This beam spans a tea hedge on a field robot and carries a 1,200 mm linear slide, on which a picking head travels. The whole bridge accelerates back and forth, so mass matters.

Datum: the beam's middle; x to the right, z up.
- End posts are screwed on by M8 at x = ±663, z = ±34: the left post on the front face, the right one on the back.
- The slide sits on the front face. Its M5 screws are at x = -571, -291, -11, 269 and 549, z = ±20, and need nuts behind.
- A cable trough is held on top by M4 screws at x = -520, -290 and -60, on the centre line, 60 mm above the datum.
- Front and back faces are 30 mm apart, to suit the posts.
- Plastic inserts, pressed 12 mm deep into the tube, close both ends.
- Loads: 15 kg of moving head; if it hits a stake, a push of 300 N fore or aft and 230 N m of twist.
- Rain. Ten a year.

Weight bends the beam downward and a stake twists it, so it should be tall and closed. A stock 6063-T6 tube of 120 x 30 x 3 mm is both, and weighs about 3.3 kg.

Its second moment is 1.36 million mm⁴. With 15 kg in the middle of the 1,326 mm between posts it sags 147 x 1,326³ / (48 x 69,000 x 1.36 million) = 0.08 mm, before counting the slide's own stiffness. The twist gives a shear stress of 230,000 / (2 x 27 x 117 x 3) = 12 MPa. The stake's push bends the tube fore and aft, where its second moment is only 139,000 mm⁴: by 300 x 1,326³ / (48 x 69,000 x 139,000) = 1.5 mm, again without the slide. That is 11 MPa, so it springs back.

Bolting through both walls would squeeze the tube. Each screw therefore clamps one wall only, and the opposite wall has a larger hole through which a socket reaches the nut: 16 mm for M5 and 22 mm for M8. The top has three 6 mm holes for M4 rivet nuts.

The tube is sawn to 1,402 mm, which puts 38 mm beyond each post's screws, then drilled and anodised.

Rain gets in by the socket holes, and the ends are closed. The lowest socket hole's edge is 12 mm above the tube's floor, so without drains up to 0.4 kg would stay inside. The underside therefore has three 6.6 mm drain holes on its centre line, at x = -500, 0 and 500.

The model, in build123d:

```python
"""Bridge beam."""

from functools import cache
from build123d import *

UP, DOWN = (0, 0, 1), (0, 0, -1)
ON_BASE = (Align.CENTER, Align.CENTER, Align.MIN)
SIDES = (-1, 1)
CLEAR = {3: 3.4, 4: 4.5, 5: 5.5, 6: 6.6, 8: 9, 10: 11}
RIVET_NUT = {4: (6, 10, 4.5), 5: (7, 12, 5.5), 6: (9, 14, 6.5)}  # blind rivet nut with reduced head: hole, length, thread
DECK_X = -40  # the deck lies left of the frame's middle
GAUGE = 1250  # between the Y slides
STROKE = {"X": 1000, "Y": 600, "Z": 350}  # what the controller uses
OVERTRAVEL = 15
BASE_SCREWS_Y = 20
BASE_SCREWS_X = {"X": (40, 320, 600, 880, 1160), "Y": (40, 400, 760), "Z": (450, 530)}
CARRIAGE_L = 128
MOTOR_BUFFER_H = 10
HOME = MOTOR_BUFFER_H + OVERTRAVEL + CARRIAGE_L // 2  # the carriage's middle where the stroke begins
BRIDGE_L, BRIDGE_H, BRIDGE_D, BRIDGE_WALL = 1402, 120, 30, 3
SOCKET_HOLE = {5: 16, 8: 22}  # lets a socket reach a nut inside the tube
POST_OUT = 38
POST_BOLTS = 34
TROUGH_SCREWS_X = (-560, -330, -100)
DRAIN, DRAINS_X = 6.6, (-500, 0, 500)  # holes in the underside that let rain out, from the beam's middle
X_ORIGIN = DECK_X + STROKE["X"] / 2 + HOME  # the motor end of the X base


def aim(spot, way):
    """The place at spot whose z points along way."""
    return Plane(origin=spot, z_dir=way).location


def bore(spots, way, d, depth):
    with Locations(*[aim(spot, way) for spot in spots]):
        Cylinder(d / 2, depth, align=ON_BASE, mode=Mode.SUBTRACT)


def both(half):
    return (-half, half)


def tube_section(w, h, wall, r):
    with BuildSketch() as section:
        RectangleRounded(w, h, r)
        if r > wall:
            RectangleRounded(w - 2 * wall, h - 2 * wall, r - wall, mode=Mode.SUBTRACT)
        else:
            Rectangle(w - 2 * wall, h - 2 * wall, mode=Mode.SUBTRACT)
    return section.sketch


@cache
def make_bridge_beam():
    with BuildPart() as beam:
        extrude(Plane.YZ * tube_section(BRIDGE_D, BRIDGE_H, BRIDGE_WALL, 1), amount=BRIDGE_L / 2, both=True)
        screws = [(8, side, [(side * (GAUGE / 2 + POST_OUT), z) for z in both(POST_BOLTS)]) for side in SIDES]
        for m, wall, spots in screws + [(5, -1, [(X_ORIGIN - DECK_X - x, z) for x in BASE_SCREWS_X["X"] for z in both(BASE_SCREWS_Y)])]:
            bore([(x, wall * BRIDGE_D / 2, z) for x, z in spots], (0, -wall, 0), CLEAR[m], BRIDGE_WALL)
            bore([(x, -wall * BRIDGE_D / 2, z) for x, z in spots], (0, wall, 0), SOCKET_HOLE[m], BRIDGE_WALL)
        bore([(x - DECK_X, 0, BRIDGE_H / 2) for x in TROUGH_SCREWS_X], DOWN, RIVET_NUT[4][0], BRIDGE_WALL)
        bore([(x, 0, -BRIDGE_H / 2) for x in DRAINS_X], UP, DRAIN, BRIDGE_WALL)
    return beam.part


result = make_bridge_beam()
```
